These screws hold the end caps on a small pneumatic cylinder and also serve as its mounting points, since both share one 22 mm square.

From the seat under the head:
- The cap is 5 mm thick with an 8.4 mm hole. Above it is a round pocket 13 mm across and 7.5 mm deep, and nothing may stand out of it.
- The barrel below has an M8 x 1 thread, 11 mm deep, in aluminium. A 7 mm channel continues beyond it.
- A user's M5 screw must fasten into this part from outside.
- Alternatively an M4 socket screw (ISO 4762, head 7 x 4 mm) passes through, with its head sunk in.

Working load is up to 640 N per screw, from air at 10 bar and a diagonal side blow on the cylinder. Tightening is to 5 N m. Eight go into each cylinder, 32,000 a year.

At 32,000 a year the head and socket are best cold headed. The M8 x 1 thread is rolled, then the screw is drilled through, tapped M5, tempered to class 8.8 and zinc plated.

The 12.4 mm head fits the 13 mm pocket and, at 7 mm high, stays 0.5 mm below its rim. One hexagon socket, 8 mm across flats and 4 mm deep, takes both the key and the M4 screw's head.

The shank is 14 mm: 5 through the cap and 9 in the barrel. A 2 mm neck under the head keeps the thread clear of the seat.

The fine M8 pitch leaves more metal around the M5 thread. At the thread roots there are π/4 × (6.77² − 5²) = 16.4 mm². The 5 N m give about 3,100 N of clamp, so 190 MPa, against 640 for this class. The clamp is also well above the 640 N working load, so the joint stays closed.

CAD program (CadQuery, mm):

```python
"""Hollow screw. z = 0 is the face under the head. M8 x 1 outside, M5 inside."""

import math

import cadquery as cq

HEAD_D, HEAD_H, HEAD_R = 12.4, 7, 0.5
SOCKET_AF, SOCKET_H = 8, 4  # takes the head of an ISO 4762 M4 through screw
SCREW_D, SCREW_PITCH, SCREW_L = 8, 1, 14  # M8 x 1, class 8.8, tightened to 5 N m with threadlocker
NECK_D, NECK_L, NECK_R = SCREW_D - 0.65 * SCREW_PITCH, 2, 0.4
SCREW_TIP = 0.6
M5_D = 5
PORT_SINK = 5.6

neck_rim = cq.selectors.BoxSelector((-NECK_D, -NECK_D, -0.1), (NECK_D, NECK_D, 0.1), boundingbox=True)

screw = (
    cq.Workplane("XY")
    .circle(NECK_D / 2)
    .extrude(-NECK_L)
    .union(cq.Workplane("XY").circle(HEAD_D / 2).extrude(HEAD_H))
    .edges(neck_rim)
    .edges("%CIRCLE")
    .edges(cq.selectors.RadiusNthSelector(0))
    .fillet(NECK_R)
    .faces(">Z")
    .edges()
    .fillet(HEAD_R)
)
screw = (
    screw.union(cq.Workplane("XY", origin=(0, 0, -SCREW_L)).circle(SCREW_D / 2).extrude(SCREW_L - NECK_L))
    .faces("<Z")
    .edges()
    .chamfer(SCREW_TIP)
)
screw = (
    screw.copyWorkplane(cq.Workplane("XY", origin=(0, 0, HEAD_H)))
    .polygon(6, SOCKET_AF / math.cos(math.pi / 6))
    .cutBlind(-SOCKET_H)
    .copyWorkplane(cq.Workplane("XY", origin=(0, 0, HEAD_H - SOCKET_H)))
    .pushPoints([(0, 0)])
    .cskHole(M5_D, PORT_SINK, 90)
)

result = screw
```
